A small check valve for cold water is built as a cartridge: a steel seat, a poppet, a spring, and this part, which holds them together. z = 0 is the seat's sealing face; flow runs toward +z.

- Seat: lip 8.6 mm across and 1.2 mm thick, on a 7.6 mm shank. The part must grip it without tools.
- Poppet: disc 7.4 mm across and 2.4 mm thick, with a 3 mm stem up to z = 4.7. It must lift 1 mm and stop.
- Spring: 4.4 mm outside, 3.3 mm long when fitted, on the poppet's disc.
- Bore round the part: 11 mm, narrowing toward 10 mm below z = −1.7.
- A stop bears on the part's outer end at z = 7.2, with up to 63 N; a recess 4 mm across and 1.8 mm deep is free in its middle.
- Pliers must be able to pull the cartridge out.
- 700,000 a year, in water up to 40 °C.

Snapping over a steel lip calls for a springy plastic that water doesn't swell much. Acetal does this, and at 700,000 a year moulding is the cheap way to make it.

Three legs, 2.4 mm wide, join a 1.5 mm roof to a skirt round the seat. Water leaves between them. Their inside, 7.7 mm across, guides the poppet, and the roof stops its stem after 7.2 − 1.5 − 4.7 = 1 mm. A 5.4 mm hub backs the spring.

Catches reach 0.35 mm under the seat's lip. A closed skirt would have to stretch over the lip, so three 1.2 mm slits part it into feet, and the legs bend instead; the strain is estimated at about 2%. Once the cartridge is in its bore, the wall keeps the feet from spreading. The skirt's end is coned to follow the narrowing bore.

A nub, 3 mm across and 1.6 mm high, gives pliers a grip and takes the mould's gate.

The part in FreeCAD (millimetres):

```python
"""Valve cage."""

import math

import FreeCAD as App
import Part
from FreeCAD import Vector

VALVE_D = 11
VALVE_L = 11.4
GLAND_D = 10
VALVE_SEAT_H = 4.2
LIP_D = 8.6
LIP_T = 1.2
CAGE_D, CAGE_H, CAGE_ROOF, CAGE_BORE, CAGE_LEG, CAGE_HUB = VALVE_D - 0.1, VALVE_L - VALVE_SEAT_H, 1.5, 7.7, 2.4, 5.4
SKIRT_BORE, CATCH_D, CATCH_ARC = LIP_D + 0.3, LIP_D - 0.7, 50
SKIRT_SLIT = 1.2  # three slits part the skirt into feet, so that the legs bend as the seat snaps in
SKIRT = [(GLAND_D, -LIP_T - 1), (CAGE_D, -LIP_T), (CAGE_D - 0.02, -0.4)]
NUB_D, NUB_H = 3, 1.6  # pliers draw the valve out by it

ORIGIN, Z_AXIS = Vector(0, 0, 0), Vector(0, 0, 1)


def polygon(points):
    """A flat face with the given corners."""
    return Part.Face(Part.makePolygon(points + points[:1]))


def turned(outline):
    """A body of revolution about z."""
    points = [(0, outline[0][1]), *outline, (0, outline[-1][1])]
    # the seam lies at -x, where a slit passes and no leg stands
    return polygon([Vector(-d / 2, 0, z) for d, z in points]).revolve(ORIGIN, Z_AXIS, 360)


def inset(z):
    """How far the sides of the spider have drawn in at height z."""
    return (z + LIP_T) * math.tan(math.radians(0.6))


def spider():
    """The hub and the three legs of a cage, before its inside is taken out."""
    roof_z = CAGE_H - CAGE_ROOF
    low, high = inset(roof_z), inset(CAGE_H)
    half = CAGE_LEG / 2
    root = math.sqrt((CAGE_HUB / 2) ** 2 - half ** 2)  # where the sides of a leg meet the hub
    root_angle = math.degrees(math.atan2(half, root))

    # a leg, from its root to the rim
    leg = polygon([
        Vector(root, -half, -LIP_T),
        Vector(root, half, -LIP_T),
        Vector(root, half - high, CAGE_H),
        Vector(root, -half + high, CAGE_H),
    ]).extrude(Vector(CAGE_D / 2, 0, 0))
    rim_d = CAGE_D - 0.1
    leg = leg.common(turned([(rim_d, -LIP_T), (rim_d - 2 * high, CAGE_H)]))

    # the hub behind the leg, with rounded inner corners
    core = polygon([
        Vector(0, 0, roof_z),
        Vector(root, -half, roof_z),
        Vector(root, half, roof_z),
    ]).extrude(Vector(0, 0, CAGE_ROOF))
    for y in (-half, half):
        core = core.cut(Part.makeCone(low, high, CAGE_ROOF, Vector(root, y, roof_z)))

    # the hub between two legs
    sector = Part.makeCone(
        CAGE_HUB / 2 - low, CAGE_HUB / 2 - high, CAGE_ROOF,
        Vector(0, 0, roof_z), Z_AXIS, 120 - 2 * root_angle,
    ).rotated(ORIGIN, Z_AXIS, root_angle)

    parts = [
        part.rotated(ORIGIN, Z_AXIS, angle)
        for angle in (0, 120, 240)
        for part in (leg, core, sector)
    ]
    return parts[0].multiFuse(parts[1:]).removeSplitter()


cage = turned(SKIRT).multiFuse([
    spider(),
    turned([(NUB_D, CAGE_H), (NUB_D - 0.1, CAGE_H + NUB_H)]),
])
cage = cage.cut(
    turned([(SKIRT_BORE, SKIRT[0][1]), (SKIRT_BORE, 0), (CAGE_BORE + 0.1, 0), (CAGE_BORE, CAGE_H - CAGE_ROOF)])
)

# three catches under the seat's lip, between the legs
catch = polygon([
    Vector(SKIRT_BORE / 2, 0, SKIRT[0][1]),
    Vector(SKIRT_BORE / 2, 0, -LIP_T),
    Vector(CATCH_D / 2, 0, -LIP_T),
    Vector(CATCH_D / 2, 0, -LIP_T - 0.2),
]).revolve(ORIGIN, Z_AXIS, CATCH_ARC)
cage = cage.multiFuse([catch.rotated(ORIGIN, Z_AXIS, angle - CATCH_ARC / 2) for angle in (60, 180, 300)])

# a slit through the middle of each catch
slit = Part.makeBox(CAGE_D / 2, SKIRT_SLIT, -SKIRT[0][1], Vector(CAGE_D / 4, -SKIRT_SLIT / 2, SKIRT[0][1]))
for angle in (60, 180, 300):
    cage = cage.cut(slit.rotated(ORIGIN, Z_AXIS, angle))

result = cage.removeSplitter()
Part.show(result)
```
